An M8 inductive switch tells a gripper's control that a jaw has reached its place, and this part is what it sees. It rides in a pocket of the jaw, and heights count from the pocket's floor, y from its centre line. The pocket is 12.5 mm wide and 5.5 high, under lips 11.5 mm apart; the housing passes over at 7.8 and the switch's tip sits at 8.3. An M3 spindle at y 2.6, height 2.75, moves it along the 13 mm stroke. It must lock anywhere with the same 1.5 mm key, from the jaw's outer end, and the signal must drop out at the other end of the stroke. There are two in each gripper, so 3,000 a year.

An inductive switch reads steel best, and this piece has two small threads, so I mill it from free-cutting steel and blacken it.

The body, 12.3 x 5.4 mm, slides under the pocket's lips. A flag rises between them to 7.4 mm, 0.9 under the switch. It is 6 mm long, less than half the stroke, so it leaves the switch well before the jaw reaches its other end.

Locking needs no extra part but a set screw. A slit 2.5 mm wide leaves a leaf of 2.5 mm on a hinge 1 mm thick. The spindle's thread runs through both body and leaf. An M3 set screw at y -2.6 pushes the leaf away, and the two threads then jam on the spindle. The slit's inner corners have a radius of 0.8 mm, since the hinge bends there.

The part in CadQuery (millimetres):

```python
"""Switch cam."""

import cadquery as cq

LEAD_IN = 0.3
CAM_SLOT_W = 12.5
CAM_MOUTH_W = 11.5
CAM_SLOT_H = 5.5
CAM_LEAF_T, CAM_SLIT_W, CAM_SLIT_R, CAM_HINGE_T, FLAG_L, CAM_H, CAM_GAP = 2.5, 2.5, 0.8, 1, 6, 7.4, 0.1
CAM_SCREW_Y = 2.6
CAM_M = 3
CAM_L, CAM_W, FLAG_W = CAM_LEAF_T + CAM_SLIT_W + FLAG_L, CAM_SLOT_W - 2 * CAM_GAP, CAM_MOUTH_W - 4 * CAM_GAP


def cam_slit():
    """It leaves a leaf that hangs on the cam by a thin hinge beside the set screw."""
    return (
        cq.Workplane("XY", origin=(CAM_LEAF_T, CAM_HINGE_T - CAM_W / 2, 0))
        .box(CAM_SLIT_W, CAM_W, CAM_SLOT_H - CAM_GAP, centered=False)
        .edges("|Z and <Y")
        .fillet(CAM_SLIT_R)
    )


from_corner = (False, True, False)
part = cq.Workplane("XY").box(CAM_L, CAM_W, CAM_SLOT_H - CAM_GAP, centered=from_corner)
# The flag that the switch reads is shorter than half the stroke; the rest lies out of the switch's range
flag = cq.Workplane("XY", origin=(CAM_L - FLAG_L, 0, 0)).box(FLAG_L, FLAG_W, CAM_H, centered=from_corner)
part = part.union(flag).cut(cam_slit())

screw_end = cq.Workplane("YZ", origin=(CAM_L, 0, CAM_SLOT_H / 2))
for y, depth in ((CAM_SCREW_Y, CAM_L), (-CAM_SCREW_Y, FLAG_L + CAM_SLIT_R)):
    part = (
        part.copyWorkplane(screw_end)
        .pushPoints([(y, 0)])
        .cskHole(CAM_M, CAM_M + 2 * LEAD_IN, 90, depth)
    )

result = part
```
